- Last wheel of a small gear train in a toy. It turns steadily and drives a slide to and fro by 18 mm.
- Datum: the wheel's axis, and the top face of its bearing (z 0, up).
- Bearing: a tapered plastic hole open at both ends, 4.1 mm at the top, 3.9 mm at the bottom, 7.85 mm deep.
- Driving pinion: 12 teeth, module 0.5, 20 degrees, profile shift +0.3, 14.92 mm away, teeth from z -0.5 to 2.25. The wheel must turn at a quarter of its speed.
- Slide: a cross slot 3.25 mm wide, from z 2.95 to 5.35. A fixed plate lies above it at z 5.55.
- Speed 92 rpm. In a jam at mid-stroke the slide resists with 9 N before a clutch upstream lets go.
- Greased; 100,000 a year.

A quarter of the speed from 12 teeth means 48. Their normal distance is 15 mm, so at 14.92 mm the mesh is slightly close, which makes up for play in the plastic bearing. The shift of -0.3 matches the pinion's.

An 18 mm stroke needs a crank pin at 9 mm radius. It is 3 mm thick and still lies inside the tooth roots. In a jam at mid-stroke, 9 N acts about 2 mm above the wheel: 18 N·mm, or 7 MPa at the pin's root.

Wheel, pin and axle are one acetal moulding, so nothing is pressed or aligned. The axle is a 4 mm stub, 8 mm long, tapered like its bearing so that the play stays even. A hole through its middle keeps the wall thin. The pin ends 0.1 mm below the top of the slide and 0.3 mm below the plate.

The model, in CadQuery:

```python
"""Feed wheel. z counts from its underside, which is drawn 0.15 above the top face of the bearing."""

import math
import cadquery as cq

FINE_DRAFT = 0.7  # degrees, on ribs, posts and bores
LEAD_IN = 0.3
PILOT_D = 1.8
MODULE, SHIFT, BACKLASH = 0.5, 0.3, 0.05
FEED_WHEEL = 48
WHEEL_T = 2
DECK_Z = 188.8
DECK_T = 1.5
FEED_R = 9
FEED_PIN_D = 3
FEED_HUB_D = 4
FEED_HUB_L = 8
FEEDER_T = 2.4


def slope(degrees):
    return math.tan(math.radians(degrees))


def turn(point, degrees):
    c, s = math.cos(math.radians(degrees)), math.sin(math.radians(degrees))
    return point[0] * c - point[1] * s, point[0] * s + point[1] * c


def peg(at, d, root, tip, draft=FINE_DRAFT):
    """A drafted pin of diameter d at its root, with a lead-in at its tip."""
    length = abs(tip - root)
    way = math.copysign(1, tip - root)
    r = d / 2 - length * slope(draft)
    return (
        cq.Workplane("XZ", origin=(*at, root))
        .polyline([(0, 0), (d / 2, 0), (r, way * (length - LEAD_IN)), (r - 0.7 * LEAD_IN, way * length), (0, way * length)])
        .close()
        .revolve(360, (0, 0, 0), (0, 1, 0))
    )


def gear_outline(teeth, shift):
    """An involute spur gear of 20 degrees, with a tooth on +x."""
    pitch = MODULE * teeth / 2
    base, root, tip = pitch * math.cos(math.radians(20)), pitch - MODULE * (1.25 - shift), pitch + MODULE * min(1 + shift, 1.2)
    middle = (2 * base + tip) / 3

    def half_angle(radius):
        pressure = math.acos(min(base / radius, 1))
        thickness = MODULE * (math.pi / 2 + 2 * shift * slope(20)) - BACKLASH
        return math.degrees(thickness / (2 * pitch) + slope(20) - math.radians(20) - math.tan(pressure) + pressure)

    def flank_point(k, way, radius):
        return turn((radius, 0), 360 * k / teeth + way * half_angle(radius))

    wheel = cq.Workplane("XY").moveTo(*flank_point(0, -1, root))
    for k in range(teeth):
        if k:
            wheel = wheel.lineTo(*flank_point(k, -1, root))
        wheel = (
            wheel.lineTo(*flank_point(k, -1, base))
            .threePointArc(flank_point(k, -1, middle), flank_point(k, -1, tip))
            .lineTo(*flank_point(k, 1, tip))
            .threePointArc(flank_point(k, 1, middle), flank_point(k, 1, base))
            .lineTo(*flank_point(k, 1, root))
        )
    return wheel.close()


DECK_UNDER = DECK_Z - DECK_T
FEEDER_Z = DECK_UNDER - 0.2 - FEEDER_T
FEED_PINION_TOP = FEEDER_Z - 0.7  # the feeder passes over it
FEED_WHEEL_Z = FEED_PINION_TOP - 0.1 - WHEEL_T
FEED_CRANK_TOP = FEEDER_Z + FEEDER_T - 0.1 - FEED_WHEEL_Z


def make_feed_wheel():
    bore_l = FEED_HUB_L + WHEEL_T
    bore = cq.Solid.makeCone(
        PILOT_D / 2, PILOT_D / 2 - bore_l * slope(FINE_DRAFT), bore_l, cq.Vector(0, 0, -FEED_HUB_L), cq.Vector(0, 0, 1)
    )
    return (
        gear_outline(FEED_WHEEL, -SHIFT)
        .extrude(WHEEL_T)
        .union(peg((0, 0), FEED_HUB_D, 0, -FEED_HUB_L))
        .union(peg((FEED_R, 0), FEED_PIN_D, WHEEL_T, FEED_CRANK_TOP))
        .cut(cq.Workplane(obj=bore))
    )


result = make_feed_wheel()
```
